This pulley drives the rotating ball nut that lifts a robot's tool, at up to 5080 rpm and 6 N m, on an upright axis. An HTD belt, 5 mm pitch, 800 mm long and 15 mm wide, comes from a 38-tooth pulley 297.5 mm away, its lower edge 15.5 mm below the nut's end face; the nut ends in a Ø51 rim with six M5 threads at Ø40, the fixed ring of its bearing begins round that rim 3 mm above the end face, and a Ø25 shaft slides through the middle. Other turning parts begin 18.5 mm below the nut's face, assembly is through an Ø84 opening, and 100 robots are built a year.

Belt and centre distance settle the tooth count: 800 - 2 x 297.5 = 205 mm of wrap, or 82 half-pitches of 2.5 mm, less 38 leaves 44 teeth. Their tips lie on Ø68.9.

7075 aluminium keeps the fast-turning mass near 140 g, about a third of steel, and hard anodising protects the teeth from wear. The blank is turned and the grooves are milled from the open top with a Ø3 end mill, since a hob or a disc cutter would run into the flange.

On an upright axis the belt tends to sink, so there is one flange, 1.5 mm thick, under it. The top stays open. The flange's Ø73.9 passes the Ø84 opening.

The web is 17.3 mm thick and ends 1.2 mm above the parts below. Six M5 heads are sunk into it from underneath for the same reason. A 2 mm deep recess centres the pulley on the nut's Ø51 rim, and its collar stays 1 mm below the bearing's fixed ring. The Ø27 bore clears the shaft.

CAD program (FreeCAD, mm):

```python
"""Lift pulley. z = 0 is its underside, and the nut's end face lies at z = 17.3; the belt's z and SCREW_NUT_Z are heights above the robot's mounting face."""

import FreeCAD as App
import Part
from FreeCAD import Vector
from math import cos, pi, radians, sin, sqrt

CLEAR = 5.5
COUNTERBORE = 9.5
LEAD_IN = 0.5
UP = Vector(0, 0, 1)

# An HTD belt and its pulley; BELT_Z is the belt's lower edge, and the grooves are those of ISO 13050.
BELT_PITCH, BELT_WIDTH, BELT_Z = 5, 15, 457.5
TEETH = 44
PITCH_LINE = 0.57
GROOVE_R, DEPTH, FLANK, TIP_R = 1.6, 2.16, 6, 0.48

PULLEY_LIP, LIP_T, LIP_GAP, BAND_SPARE = 2.5, 1.5, 0.3, 0.4  # the shafts stand upright, so this pulley has a flange under the belt
SPINDLE_BORE = 27
SCREW_NUT_Z = 473
SCREW_NUT_D = 51
SCREW_NUT_CIRCLE = 40

C = LEAD_IN
TIP_D = round(TEETH * BELT_PITCH / pi - 2 * PITCH_LINE, 2)
RIM_D = TIP_D + 2 * PULLEY_LIP
BAND_H = LIP_GAP + BELT_WIDTH + BAND_SPARE


def ring(circle, count):
    return [Vector(circle / 2 * cos(2 * pi * k / count), circle / 2 * sin(2 * pi * k / count), 0) for k in range(count)]


def arc(start, middle, end):
    return Part.Arc(start, middle, end).toShape()


def across_x(p):
    return Vector(p.x, -p.y, p.z)


def tooth_outline():
    """Round-bottomed grooves whose flanks flare into rounded tips."""
    tips, half = TIP_D / 2, 180 / TEETH
    flank = Vector(cos(radians(FLANK)), sin(radians(FLANK)), 0)
    across = Vector(-flank.y, flank.x, 0)
    centre = Vector(tips - (DEPTH - GROOVE_R), 0, 0)
    foot = centre + across * (GROOVE_R + TIP_R)
    along = foot.dot(flank)
    tip = foot + flank * (sqrt(along ** 2 - foot.Length ** 2 + (tips - TIP_R) ** 2) - along)
    land = tip * (tips / tip.Length)

    low = centre + across * GROOVE_R
    high = tip - across * TIP_R
    bulge = land * (1 / tips) - across
    middle = tip + bulge * (TIP_R / bulge.Length)
    land_middle = Vector(tips * cos(radians(half)), tips * sin(radians(half)), 0)
    next_land = App.Rotation(UP, 2 * half).multVec(across_x(land))

    pitch = [
        arc(across_x(land), across_x(middle), across_x(high)),
        Part.makeLine(across_x(high), across_x(low)),
        arc(across_x(low), centre - Vector(GROOVE_R, 0, 0), low),
        Part.makeLine(low, high),
        arc(high, middle, land),
        arc(land, land_middle, next_land),
    ]
    edges = [edge.rotated(Vector(0, 0, 0), UP, 2 * half * k) for k in range(TEETH) for edge in pitch]
    return Part.Face(Part.Wire(edges))


LIFT_PULLEY_Z = BELT_Z - LIP_GAP - LIP_T
LIFT_RIM, LIFT_WEB = LIP_T + BAND_H, SCREW_NUT_Z - LIFT_PULLEY_Z


def lift_pulley_profile():
    rim, bore, nut, top = RIM_D / 2, SPINDLE_BORE / 2, SCREW_NUT_D / 2, LIFT_WEB + 2
    points = [
        (bore, C), (bore + C, 0),
        (rim, 0), (rim, LIFT_RIM), (29, LIFT_RIM),
        (29, top - C), (29 - C, top),
        (nut + C, top), (nut, top - C),
        (nut, LIFT_WEB), (bore, LIFT_WEB),
    ]
    return Part.Face(Part.makePolygon([Vector(r, 0, z) for r, z in points + points[:1]]))


body = lift_pulley_profile().revolve(Vector(0, 0, 0), UP, 360)

# The toothed band above the pulley's flange
teeth = tooth_outline().extrude(UP * BAND_H)
teeth.translate(UP * LIP_T)
band = Part.makeCylinder(RIM_D / 2 + 5, BAND_H, UP * LIP_T).cut(teeth)
body = body.cut(band)

holes = []
for spot in ring(SCREW_NUT_CIRCLE, 6):
    holes.append(Part.makeCylinder(CLEAR / 2, LIFT_WEB, spot))
    holes.append(Part.makeCylinder(COUNTERBORE / 2, 5.5, spot))

result = body.cut(holes).removeSplitter()
Part.show(result)
```
